The motor of this camera slider lifts off by hand, and this gear is where the drive parts. It stays in the motor's case and must couple to the belt shaft at whatever angle the two meet.

Heights are from the axis of a 3 mm cross pin, 14 mm long, in the 7.97 mm shaft. A steel pinion, module 1 with 32 teeth, runs 32 mm away at heights 11 to 17. The gear's room is 36 mm wide from height 9 to 23.5. Below that is a 19 mm bore; above it, a 14.6 mm hole ends at the case's top face, height 27. A hand nut on the shaft's M5 end presses the gear down; its thread starts at 28.5.

Torque is 0.46 N m at 53 rpm, with peaks of 1.1 N m. Ratio 1:1, greased, 1,000 a year.

A 1:1 ratio at 32 mm centres fixes 32 teeth of module 1. They are 6 mm wide. At 1.1 N m the tangential tooth force is 1.1 / 0.016 = 69 N, and the root stress about 69 / (6 x 1 x 0.36) = 32 MPa. Free-cutting brass carries that and runs well against a steel pinion. The blank is turned, and the teeth are hobbed on its bore so that they run true to it.

Three V-cuts across the hub's lower end make six notches. They meet in narrow crests, so the pin slides into one from any angle. The 90° flanks centre the pin and leave no play. They also push the gear up: at 1.1 N m and a mean radius of 5.5 mm, with 200 N, which the nut holds.

The 14 mm hub passes the 14.6 mm hole and ends 0.5 mm above the case, so the nut presses on the gear and not on the case.

The part in CadQuery (millimetres):

```python
"""Output gear. It lies loose in the gear case until the thumb nut draws its notches down onto the cross pin.

Here z is the height above the floor under the slider; the cross pin's axis lies at z = 88.98.
"""

from math import acos, cos, degrees, pi, radians, sin, tan
import cadquery as cq

LEAD_IN = 0.4
HUB_BORE = 8
MODULE, GEAR_TEETH, GEAR_Z, GEAR_W, GEAR_HUB_D, BACKLASH = 1, 32, 100, 6, 14, 0.1
GEAR_BOTTOM = 87.5
GEAR_TOP = 116.5
CROWN_CUTS = 3
CROWN_DEPTH = 3.6


def polar(r, angle):
    return r * cos(radians(angle)), r * sin(radians(angle))


def level(z):
    return cq.Workplane("XY", origin=(0, 0, z))


def spur_section(plane, turn=0.0):
    """Involute teeth of 20 degrees; the first stands at the angle turn from +x."""
    pitch_r = MODULE * GEAR_TEETH / 2
    base_r, root_r, tip_r = pitch_r * cos(radians(20)), pitch_r - 1.25 * MODULE, pitch_r + MODULE
    involute = lambda r: tan(acos(base_r / r)) - acos(base_r / r)
    half = lambda r: degrees((pi * MODULE / 2 - BACKLASH) / (2 * pitch_r) + involute(pitch_r) - involute(max(r, base_r)))
    step = 360 / GEAR_TEETH
    section = plane.moveTo(*polar(root_r, turn - half(root_r)))
    for k in range(GEAR_TEETH):
        middle = turn + k * step
        section = (
            section
            .threePointArc(polar(pitch_r, middle - half(pitch_r)), polar(tip_r, middle - half(tip_r)))
            .threePointArc(polar(tip_r, middle), polar(tip_r, middle + half(tip_r)))
            .threePointArc(polar(pitch_r, middle + half(pitch_r)), polar(root_r, middle + half(root_r)))
            .threePointArc(polar(root_r, middle + step / 2), polar(root_r, middle + step - half(root_r)))
        )
    return section.close()


notch = (
    cq.Workplane("YZ")
    .polyline([(-CROWN_DEPTH - 1, -1), (CROWN_DEPTH + 1, -1), (0, CROWN_DEPTH)])
    .close()
    .extrude(GEAR_HUB_D, both=True)
    .translate((0, 0, GEAR_BOTTOM))
)

gear = (
    level(GEAR_BOTTOM)
    .circle(GEAR_HUB_D / 2)
    .extrude(GEAR_TOP - GEAR_BOTTOM)
    .faces(">Z")
    .chamfer(LEAD_IN)
    .union(spur_section(level(GEAR_Z), 180 / GEAR_TEETH).extrude(GEAR_W))
    .cut(level(GEAR_BOTTOM).circle(HUB_BORE / 2).extrude(GEAR_TOP - GEAR_BOTTOM))
)
for k in range(CROWN_CUTS):
    gear = gear.cut(notch.rotate((0, 0, 0), (0, 0, 1), 180 * k / CROWN_CUTS))

result = gear
```
